12,000 a year of the upper half of a tube clamp, please. It holds a rotor pod on the end of a drone's arm.

The arm is a carbon tube, 30 mm outside with a 1 mm wall. Take x along the tube, zero at the motor's axis and negative toward the body; z is up from the tube's axis. The pod's saddle holds the lower half of the tube from x = -88 to -37. Its top face lies at z = -0.5 and is 49 mm wide, with four M3 threads at x = -80 and -48, y = ±20.5. The screws are 12 mm long.

The pod's body rises at x = -37. When the arm is stowed, a clip grips the tube inboard of x = -92, and folded blades pass above z = 45.

The rotor lifts with up to 110 N at x = 0. A separate screw already stops the pod from turning or sliding. Expect spray mist and daily rinsing.

The lift acts outside the clamp, so it levers the saddle's inner end away from the tube, and the cap has to hold it. With the reactions 34 mm apart, that force is 110 x 45.5 / 34 = 147 N, or about 74 N in each inner screw. Strength is easy; an even grip on a 1 mm carbon wall matters more.

I die cast the cap in A380, then tumble and paint it. It covers 49.6 mm of the tube with a 30 mm bore and a wall of at least 2.5 mm. Its feet stop at z = 0.5, which leaves 1 mm to the saddle, so the screws squeeze the tube before the faces can meet.

The ears are 4.5 mm thick, which leaves the screws 6.5 mm of thread in the saddle. All holes and the ears' sides have draft, so the screw holes come out of the die finished. The top is faceted, with three hoops at the motor's end.

The model, in build123d:

```python
"""Clamp cap."""

from math import radians, tan
from build123d import *

CUT, KEEP = Mode.SUBTRACT, Mode.INTERSECT
CLEAR = {2.5: 2.9, 3: 3.4, 4: 4.5, 6: 6.6}
ROTOR_R = 702
TUBE_D = 30
TUBE_L = 330
TUBE_FROM = 335
SADDLE_FROM, SADDLE_HALF_W, SADDLE_D, CLAMP_GAP, CAP_EAR = -88, 24.5, 35, 1, 5
SADDLE_TO = TUBE_FROM + TUBE_L - ROTOR_R
CAP_SCREWS = [(x, y) for x in (-80, -48) for y in (-20.5, 20.5)]
CAP_FLAT, CAP_TOP, CAP_HOOPS = 8, 18.5, (-46.5, -43, -39.5)


def level(z):
    return Plane.XY.offset(z)


def station(x):
    return Plane.YZ.offset(x)


def mirrored(half):
    return half + [(-x, y) for x, y in reversed(half)]


def outline(points, inset=0, radius=0):
    with BuildSketch() as shape:
        Polygon(*points, align=None)
        if inset:
            offset(amount=-inset, kind=Kind.INTERSECTION)
        if radius:
            fillet(shape.vertices(), radius)
    return shape.sketch


def rect(x0, x1, y0, y1, radius=0):
    return outline([(x0, y0), (x1, y0), (x1, y1), (x0, y1)], radius=radius)


def boss(plane, d, length, places=((0, 0),), draft=0, mode=Mode.ADD):
    """Round bosses that stand on a plane and narrow by their draft."""
    tip = d / 2 - abs(length) * tan(radians(draft))
    feet = [Plane(plane.from_local_coords(p), plane.x_dir, plane.z_dir * length) for p in places]
    add([Solid.make_cone(d / 2, tip, abs(length), foot) if draft else Solid.make_cylinder(d / 2, abs(length), foot) for foot in feet], mode=mode)


def hole(plane, d, length, places=((0, 0),), draft=0):
    boss(plane, d, length, places, draft, CUT)


def turned(profile, plane=Plane.XY, mode=Mode.ADD):
    """A profile of (radius, height) revolved about the plane's normal."""
    revolve(plane.location * (Plane.XZ * outline(profile)), Axis(plane.origin, plane.z_dir), mode=mode)


r, foot, end = SADDLE_D / 2, CLAMP_GAP / 2, SADDLE_TO - 0.5
hoops = [p for x in CAP_HOOPS for p in ((r, x - 1.1), (CAP_TOP, x - 0.7), (CAP_TOP, x + 0.7), (r, x + 1.1))]
facets = outline(mirrored([(r, 0), (r - 0.8, 9), (CAP_FLAT, CAP_TOP)]))
with BuildPart() as cap:
    extrude(station(SADDLE_FROM) * facets, end - SADDLE_FROM)
    extrude(rect(SADDLE_FROM + 1, CAP_HOOPS[0] - 2.5, -r - 1, r + 1), CAP_TOP, taper=2, mode=KEEP)
    turned([(0, SADDLE_FROM), (r, SADDLE_FROM + 0.5), *hoops, (r, end - 0.5), (0, end)], Plane.YZ)
    split(bisect_by=level(foot))
    extrude(level(foot) * rect(SADDLE_FROM + 2, SADDLE_TO - 5, -SADDLE_HALF_W, SADDLE_HALF_W, 4), CAP_EAR - foot, taper=3)
    hole(station(SADDLE_FROM), TUBE_D, end - SADDLE_FROM)
    hole(level(CAP_EAR), 6.2, 12, CAP_SCREWS, -2)
    hole(level(foot), CLEAR[3], CAP_EAR, CAP_SCREWS, -2)

result = cap.part
```
